On top of a robot's mast sits a spinning lidar, and the mapping software needs an inertial unit fixed rigidly to it. This part joins all three.

- Mast: flange 90 mm across with a 32 mm bore. Four 4.5 mm holes on a 76 mm circle, through 5 mm of metal, are used from below.
- Lidar: flat base 85 mm across, 0.45 kg. Four M3 threads, 7 mm deep, lie on a 48 mm square whose corners fall midway between the mast's holes.
- The lidar gives off 18 W, partly through its base.
- Inertial unit: 44 x 24 mm flange, 3 mm thick, 10 mm deep in all, two M3 screws 36 mm apart. It needs shelter, and its cable leaves down the mast.
- The top of the lidar must stay low, so keep the stack short.
- IP65 outdoors; 100 a year.

Stacking the inertial unit under the lidar on its own bracket would add height and a joint that can shift. I put it inside the seat instead: a disc 90 mm across and 20 mm high, with a hollow 56 mm across and 14 mm deep from below. The unit's 50 mm diagonal fits, and 4 mm is left under it for the cable. Lidar and unit then share one 6 mm floor.

The part is round, so it is turned from 6061, and the holes follow on the mill. The top stays flat, broken only by six small screw holes, so nearly all of the lidar's base can pass heat into the metal.

The lidar's screws go up through the thick ring. Their counterbores leave 7 mm under the heads, so an M3 x 12 has 5 mm of thread in the lidar. Between them, four M4 threads, 11 mm deep, take the mast's screws. The mast's flange then covers the lidar's screw heads and the hollow, except for the cable's way.

Bare metal faces alone don't reach IP65: water could creep in over the mast's flange, or under the lidar and through the screw holes, and run down the mast. So both faces of the seat are bedded in a thin film of flange sealant when it is assembled, right round every screw hole. The screws draw metal onto metal and the film fills only the gaps, so the joints stay rigid and heat still passes. Whoever parts a joint later must clean its faces and seal them afresh. The film adds no height worth drawing, so the model leaves it out.

CAD program (build123d, mm):

```python
"""Lidar seat. The lidar's heat sink, with the inertial unit in its hollow. Both faces are bedded in flange sealant, which isn't drawn."""

import math
from build123d import *

def polar(radius, angle):
    return radius * math.cos(math.radians(angle)), radius * math.sin(math.radians(angle))


def circle_of(diameter, count, first=0):
    """The centres of a bolt circle."""
    return [polar(diameter / 2, first + 360 * k / count) for k in range(count)]


def grid(us, vs):
    return [(u, v) for u in us for v in vs]


CLEAR = {2: 2.4, 2.5: 2.9, 3: 3.4, 4: 4.5, 5: 5.5, 6: 6.6, 8: 9, 10: 11}  # ISO 273
COUNTERBORE = {2: 4.4, 2.5: 5.5, 3: 6.5, 4: 7.8, 5: 9.5, 6: 11, 8: 14, 10: 18}
LEAD_IN = 0.5
INERTIAL_SCREWS = grid((-18, 18), [0])
LIDAR_SEAT_H = 20
LIDAR_SCREWS = grid((-24, 24), (-24, 24))
SEAT_SCREWS = circle_of(76, 4)
ADD = Mode.ADD
CUT = Mode.SUBTRACT
CENTRE = [(0, 0)]


def discs(diameter, centres=CENTRE):
    with BuildSketch() as sketch:
        with Locations(*centres):
            Circle(diameter / 2)
    return sketch.sketch


def outline(*corners, edge=fillet):
    """A polygon; a third number at a corner rounds or chamfers it."""
    with BuildSketch() as sketch:
        with BuildLine():
            Polyline(*[corner[:2] for corner in corners], close=True)
        make_face()
        for u, v, size in (corner for corner in corners if len(corner) == 3):
            edge(sketch.vertices().sort_by_distance((u, v, 0))[0], size)
    return sketch.sketch


def pad(axis, sketch, start, end, mode=ADD):
    """Extrudes a sketch from start to end along X (sketch in y, z), Y (x, z) or Z (x, y)."""
    plane = {"X": Plane.YZ.offset(start), "Y": Plane.XZ.offset(-start), "Z": Plane.XY.offset(start)}[axis]
    extrude(plane * sketch, amount=end - start, dir=getattr(Axis, axis).direction, mode=mode)


def holes(axis, diameter, centres, start, end):
    pad(axis, discs(diameter, centres), start, end, CUT)


def counterbores(axis, screw, centres, face, seat, end):
    holes(axis, COUNTERBORE[screw], centres, face, seat)
    holes(axis, CLEAR[screw], centres, seat, end)


def turned(*corners, mode=ADD, at=Location()):
    """Revolves a half section (radius, z) about z; a third number chamfers that corner."""
    revolve(at * (Plane.XZ * outline(*corners, edge=chamfer)), Axis.Z.located(at), mode=mode)


with BuildPart() as part:
    turned((28, 0), (45, 0, LEAD_IN), (45, LIDAR_SEAT_H, 2), (0, LIDAR_SEAT_H), (0, LIDAR_SEAT_H - 6), (28, LIDAR_SEAT_H - 6))
    counterbores("Z", 3, LIDAR_SCREWS, 0, LIDAR_SEAT_H - 7, LIDAR_SEAT_H)  # Ouster OS1
    holes("Z", 4, SEAT_SCREWS, 0, 11)
    holes("Z", 3, INERTIAL_SCREWS, LIDAR_SEAT_H - 6, LIDAR_SEAT_H)

result = part.part
```
